Design the front shell that tells a round floor robot it has touched something. Datum: the shell's own centre, z from the floor, front -y, mm.
- It floats 3.5 back, and on the way up to 1.5 to either side. Four diamond-shaped chassis pockets, their flanks 40° off straight back, their corners 3.05 in radius, z 21.3 to 23.8, guide it. Their front corners, where it rests, are centred at radius 150, ±12.5° and ±60° from ahead. A strip screwed on from below at z 21 holds it down.
- Two 6 mm springs push forward at (±88, -126.5), z 29.
- Two switch levers, z 29 to 32, wait 5 from the centres of the outer pockets' front corners, 50° inboard of straight back.
- Behind it stands the cover, radius 153.2 at the top and 153.5 below, its centre 1.5 further back. The cover's side begins at y 6 at the shoulder, z 72.5, which is 6.5 behind the shell's ends; the faces on both sides of that gap slant back by 18° toward the floor.
- Seven infrared sensors look out at z 49 through a 2 mm window, z 37 to 61. Their boards stand at 0, ±24, ±48 and ±70° about the cover's centre; the outer six look out 3 nearer the nose than their boards' middles. Their hoods are 13.6 wide and reach 157.3 from that centre. The middle board, 32 wide, also carries two receivers for the dock's beacon. A rubber buffer covers z 29 to 36.
- Outside radius about 163; top at z 76.

Knocks reach 0.14 J. Yearly need: 50,000.

The shell must be light, tough and full of small fittings, so it is injection moulded in ABS with 2.4 mm walls. The side leans in by 2 mm up to the shoulder.

Four bosses, tapering from 6.2 mm to 6.0 mm in the pockets, take the strip's screws from below; webs tie them to the wall, since they carry the knocks. Pads on the outer two press the levers. A 0.6 mm chamfer on each pad pushes its lever aside as the shell is lowered in.

The top lip has a radius of 155.5. In front it stands 3.8 mm off the cover, and still 0.3 mm at full travel.

Behind the window the wall's inner face steps in to a depth of 3.8 mm, which leaves 1.8 mm of ABS to bond to. The sensors' openings are cored straight ahead or straight sideways, so three outer slides make them all. Near its ends the rim is fuller and the lip notched.

The part in FreeCAD (millimetres):

```python
"""Bumper."""

import math
import FreeCAD as App
import Part
from FreeCAD import Vector

HEIGHT = 76
PLATE_T = 2
DECK_Z = HEIGHT - PLATE_T
SHELL = 2.4  # wall of cover and bumper
CEILING = DECK_Z - SHELL
SEAM_Z, SHOULDER_Z, RIM_CHAMFER = 27, 72.5, 3
BUMPER_R = 163
BUFFER_R = 165
LEAN = 2 / (SHOULDER_Z - SEAM_Z)  # the side leans in by 2 up to the shoulder
SLANT = math.tan(math.radians(18))  # of the bumper's ends
BUMPER_Y = -1.5  # the shell's centre, from the cover's; BUMPER_END, BAND_END and BUMP_SPRING_Y also count from the cover's
BUMPER_END = -2
BUMPER_LIP_R = 155.5
CHEEK_Y, CHEEK_RISE, LIP_BEVEL, LIP_NOTCH = -20, 0.9, 1.4, (1.5, 8)  # near its ends the bumper's rim is fuller, and its lip is notched so deep and long
BUMP_LEAN = 40
BAND_Z, BUFFER_Z, BAND_END, BAND_T = (37, 61), (29, 36), -21, 2
JOG = BAND_T + 1.8  # depth of the wall behind the infrared window
LEDGE_Z = (21.3, 23.8)
GUIDE_R, GUIDE_ANGLES, GUIDE_TOP, STRIP_Z = 150, (12.5, 60), 34, (19, 21)
BUMP_SPRING_X = 88
BUMP_SPRING_Y = (-128, -112)
BUMP_SPRING_Z = 29
BUMP_PAD = 5
BUMP_PAD_LEAD = 0.6
BUMP_SWITCH_Z = 27.5
EYE_ANGLES = (24, 48, 70)
EYE_Z = 49
SENSOR_L = 25
SENSOR_EYE = -3
NOSE_L = 32
HOOD = (13.6, 7.2, 6.8)
PILOT = 2.1
BOSS_D = 6
SIDES = (1, -1)  # left, right


def both(*spots):
    """The spots on the left side and their twins on the right."""
    return [(side * x, y) for side in SIDES for x, y in spots]


def rect(x0, x1, y0, y1):
    return [(x0, y0), (x1, y0), (x1, y1), (x0, y1)]


def polar(r, degrees):
    return r * math.cos(math.radians(degrees)), r * math.sin(math.radians(degrees))


def polygon_face(points):
    return Part.Face(Part.makePolygon(points + points[:1]))


def drafted(corners, z0, z1, draft=1):
    """The polygon at z0, extruded to z1, its sides leaning in by the draft. Its corners run counterclockwise."""
    inset = abs(z1 - z0) * math.tan(math.radians(draft))
    base, top = [Vector(x, y, z0) for x, y in corners], []
    for before, corner, after in zip(base[-1:] + base[:-1], base, base[1:] + base[:1]):
        a, b = (corner - before).normalize(), (after - corner).normalize()
        top.append(corner + (b - a) * (inset / a.cross(b).z) + Vector(0, 0, z1 - z0))
    sides = [[base[i - 1], base[i], top[i], top[i - 1]] for i in range(len(base))]
    return Part.Solid(Part.Shell([polygon_face(points) for points in [base, top] + sides]))


def pattern(solid, places):
    return [solid.transformed(place.toMatrix()) for place in places]


def posts(spots, d, z0, z1, draft=1):
    height = abs(z1 - z0)
    tip_r = d / 2 - height * math.tan(math.radians(draft))
    return [Part.makeCone(d / 2, tip_r, height, Vector(x, y, z0), Vector(0, 0, z1 - z0)) for x, y in spots]


def revolved(*profile):
    """The profile of (r, z) points, turned about z; its seam lies at the rear."""
    face = polygon_face([Vector(0, r, z) for r, z in profile])
    return face.revolve(Vector(0, 0, 0), Vector(0, 0, 1), 360)


def pilots(spots, z0, z1, d=PILOT):
    """The room of holes with a lead-in at the mouth z0, tapered for thread-forming screws."""
    lead, taper = z0 + math.copysign(0.4, z1 - z0), 0.01 * abs(z1 - z0)
    pin = revolved((0, z0), (d / 2 + 0.3, z0), (d / 2, lead), (d / 2 - taper, z1), (0, z1))
    return [pin.translated(Vector(x, y, 0)) for x, y in spots]


ALONG_X = App.Placement(Vector(0, 0, 0), App.Rotation(Vector(1, 1, 1), 120))  # a profile of (y, z), extruded along +x
ALONG_Y = App.Placement(Vector(0, 0, 0), App.Rotation(Vector(1, 0, 0), 90))  # a profile of (x, z), extruded along -y


def ahead_of(y):
    """All that lies ahead of a slanted end face, which passes y at the shoulder."""
    at = lambda z: (y + (SHOULDER_Z - z) * SLANT, z)
    return drafted([(-200, 0), at(0), at(90), (-200, 90)], -200, 200, 0).transformed(ALONG_X.toMatrix())


def skin(r, z, depth=0):
    """The point (r, z) of a leaning side whose radius at the seam is r, so deep under its surface."""
    return r - (z - SEAM_Z) * LEAN - depth, z


def radial(angle):
    """Its -y points outward, so many degrees to the left of straight ahead."""
    return App.Placement(Vector(0, 0, 0), App.Rotation(Vector(0, 0, 1), angle))


def bump_place(side):
    """On one of the bumper's outer bosses: its y points at the switch, square to the rear flank of the boss's pocket."""
    x, y = polar(GUIDE_R, GUIDE_ANGLES[1] - 90)
    return App.Placement(Vector(side * x, y, 0), App.Rotation(Vector(0, 0, 1), side * (90 - BUMP_LEAN)))


EYE_SLOTS = [(side * angle, SENSOR_L) for side in SIDES for angle in EYE_ANGLES] + [(0, NOSE_L)]
GUIDES = both(*[polar(GUIDE_R, a - 90) for a in GUIDE_ANGLES])  # about the bumper's own centre


def band(z0, z1, outside, inside, end):
    """A strip of the bumper's side between two heights and two depths, as far round as end."""
    strip = revolved(skin(BUMPER_R, z0, inside), skin(BUMPER_R, z0, outside), skin(BUMPER_R, z1, outside), skin(BUMPER_R, z1, inside))
    return strip.common(ahead_of(end - BUMPER_Y))


def eye_openings():
    """Openings behind the infrared window, each cored straight ahead or straight sideways. They leave the hoods room as the bumper floats."""
    cutters, r = [], BUMPER_R - 4
    for board, length in EYE_SLOTS:
        angle, half = (board + math.degrees(SENSOR_EYE / r) * math.copysign(1, board), HOOD[0] / 2 + 4.3) if board else (0, length / 2 + 2)
        turn = 0 if abs(angle) < 45 else math.copysign(90, angle)
        (x0, y0), (x1, y1) = (polar(r, angle - turn - 90 + way * math.degrees(half / r)) for way in (-1, 1))
        opening = drafted(rect(x0, x1, EYE_Z - 6, EYE_Z + 6), -max(y0, y1) - 4, -min(y0, y1) + 6, 0)
        cutters += pattern(opening, [radial(turn) * ALONG_Y])
    return cutters


def lip_notch():
    half = BUMPER_LIP_R + LIP_NOTCH[0]
    return drafted(rect(-half, half, -LIP_NOTCH[1] - 1, 10), CEILING, HEIGHT, -0.5)


lip_z = HEIGHT - 2.2
spring_y = BUMP_SPRING_Y[0] - BUMPER_Y
rim_r, cheek_z = skin(BUMPER_R, SHOULDER_Z)[0] - RIM_CHAMFER, SHOULDER_Z + CHEEK_RISE

bosses = posts(GUIDES, BOSS_D + 0.2, GUIDE_TOP, STRIP_Z[1], 0.5)
ribs = pattern(drafted(rect(-1, 1, -BUMPER_R, -GUIDE_R), GUIDE_TOP, LEDGE_Z[1] + 0.3), [radial(side * a) for side in SIDES for a in GUIDE_ANGLES])
fittings = bosses[0].fuse(bosses[1:] + ribs).removeSplitter()
for side in SIDES:
    x = side * BUMP_SPRING_X
    fittings = fittings.fuse(drafted(rect(x - 5, x + 5, -BUMPER_R, spring_y + 3), GUIDE_TOP, LEDGE_Z[1] + 0.3))
    fittings = fittings.cut(drafted(rect(x - 3.4, x + 3.4, spring_y - 0.08, spring_y + 5), LEDGE_Z[1], BUMP_SPRING_Z + 3.3))
    fittings = fittings.cut(drafted(rect(x - 3.4, x + 3.4, -BUMPER_R, spring_y - 1.8), LEDGE_Z[1], BUMP_SPRING_Z + 3.3))
pad = [(-2, 1.5), (2, 1.5), (3, BUMP_PAD - 0.8), (3, BUMP_PAD), (-3, BUMP_PAD), (-3, BUMP_PAD - 0.8)]  # presses a switch's lever
pad_z = BUMP_SWITCH_Z + 0.5
fittings = fittings.fuse(pattern(drafted(pad, GUIDE_TOP, pad_z, 0.5), [bump_place(side) for side in SIDES])).removeSplitter()
lead_in = [(BUMP_PAD - BUMP_PAD_LEAD, pad_z), (BUMP_PAD, pad_z), (BUMP_PAD, pad_z + BUMP_PAD_LEAD)]  # pushes the lever aside as the bumper is lowered
fittings = fittings.cut(pattern(drafted(lead_in, -3, 3, 0), [bump_place(side) * ALONG_X for side in SIDES]))
inside = BUMPER_R - SHELL - 0.4
fittings = fittings.common(revolved((0, STRIP_Z[1]), (inside - 0.2, STRIP_Z[1]), (inside, SEAM_Z), (inside + 1, SEAM_Z), (inside + 1, GUIDE_TOP), (0, GUIDE_TOP)))
fittings = fittings.cut(pilots(GUIDES, STRIP_Z[1], GUIDE_TOP - 2)).removeSplitter()

bumper = revolved(skin(BUMPER_R, SEAM_Z), skin(BUMPER_R, cheek_z), (rim_r + CHEEK_RISE, HEIGHT), (BUMPER_LIP_R + LIP_BEVEL, HEIGHT), (BUMPER_LIP_R, HEIGHT - LIP_BEVEL),
                  (BUMPER_LIP_R, lip_z), (BUMPER_LIP_R + 1.5, lip_z - 0.1), skin(BUMPER_R, CEILING, SHELL), skin(BUMPER_R, SEAM_Z, SHELL))
bumper = bumper.common(ahead_of(BUMPER_END - BUMPER_Y))
# the rim's full chamfer, which runs out in a ramp near each end, and the notches in its lip
chamfer_room = revolved((rim_r, HEIGHT), skin(BUMPER_R, SHOULDER_Z), (BUFFER_R, SHOULDER_Z), (BUFFER_R, HEIGHT))
bumper = bumper.cut(chamfer_room.common(drafted(rect(-200, 200, -200, CHEEK_Y), SHOULDER_Z, HEIGHT, -35)))
bumper = bumper.cut(lip_notch())
# the ends run out straight inside, so that the core leaves rearward
inner = [skin(BUMPER_R, GUIDE_TOP, SHELL - 0.2), skin(BUMPER_R, CEILING, SHELL - 0.2)]
bumper = bumper.cut(pattern(drafted(inner + [(-r, z) for r, z in inner[::-1]], 1, -20, -0.6), [ALONG_Y])).removeSplitter()
# the wall steps in behind the infrared window
step = revolved(skin(BUMPER_R, BAND_Z[0] - 2.8, 2), skin(BUMPER_R, BAND_Z[1] + 2.8, 2), skin(BUMPER_R, BAND_Z[1] + 1, JOG), skin(BUMPER_R, BAND_Z[0] - 1, JOG))
bumper = bumper.fuse(step.common(ahead_of(BAND_END - BUMPER_Y + 2))).removeSplitter()
bumper = bumper.cut(band(*BAND_Z, -1, BAND_T, BAND_END))
bumper = bumper.cut(band(*BUFFER_Z, -1, 0.5, BAND_END))
bumper = bumper.cut(eye_openings()).removeSplitter()
bumper = bumper.fuse(fittings).removeSplitter()

result = bumper
Part.show(result)
```
